In the robot's column stack, a 3 mm deck lies on four posts, and an M3 stud rises from each post through the deck. The next thing up the stud is a circuit board with 3.2 mm holes, whose underside must sit 20 mm above the deck's top face. The stud carries on through that board to parts higher up.

Design the piece that goes on each stud between deck and board. When the board and everything above it are lifted off for repair, the deck must stay clamped to its posts and the studs must not unscrew with the parts above. It is fitted by hand from the stud's upper end, about 50 mm above the deck. It may touch the board but mustn't short it. Loads are only the clamping force and the robot's own upper half, under 1 kg. Yearly quantity, 48.

A plain tube would set the 20 mm but let the deck go as soon as the upper parts came off. This spacer is also a nut. Its lowest 9 mm is tapped M3, so screwing it down clamps the deck on the post and locks the stud.

The upper 11 mm is bored to 3.2 mm. That part slides over the stud, so only 9 mm of thread drags as the spacer is wound down. Nine millimetres is three times the thread's diameter, which suits a plastic thread.

It is turned from 6 mm acetal rod, which insulates the board and can be tapped directly. The rod is faced to 20 mm, since this length sets the board's height at all four posts, and both ends have 0.3 mm chamfers.

The part in CadQuery (millimetres):

```python
"""Deck spacer. Its foot is tapped: screwed down the stud, it clamps the middle deck and locks the stud."""

import cadquery as cq

M3 = 3
STUD_BORE = 3.2  # spacers and boards sit close on their studs
EDGE = 0.3  # chamfer on the outer edge of each end
POST_D = 6
DECK_SPACER = 20
POST_THREAD = 9


def sleeve(length, bore, d=POST_D):
    """A round piece bored or tapped right through."""
    return (
        cq.Workplane("XY")
        .circle(d / 2)
        .extrude(length)
        .edges("%CIRCLE")
        .chamfer(EDGE)
        .faces(">Z")
        .workplane()
        .hole(bore)
    )


spacer = (
    sleeve(DECK_SPACER, M3)
    .faces(">Z")
    .workplane(origin=(0, 0, DECK_SPACER))
    .hole(STUD_BORE, DECK_SPACER - POST_THREAD)
)

result = spacer
```
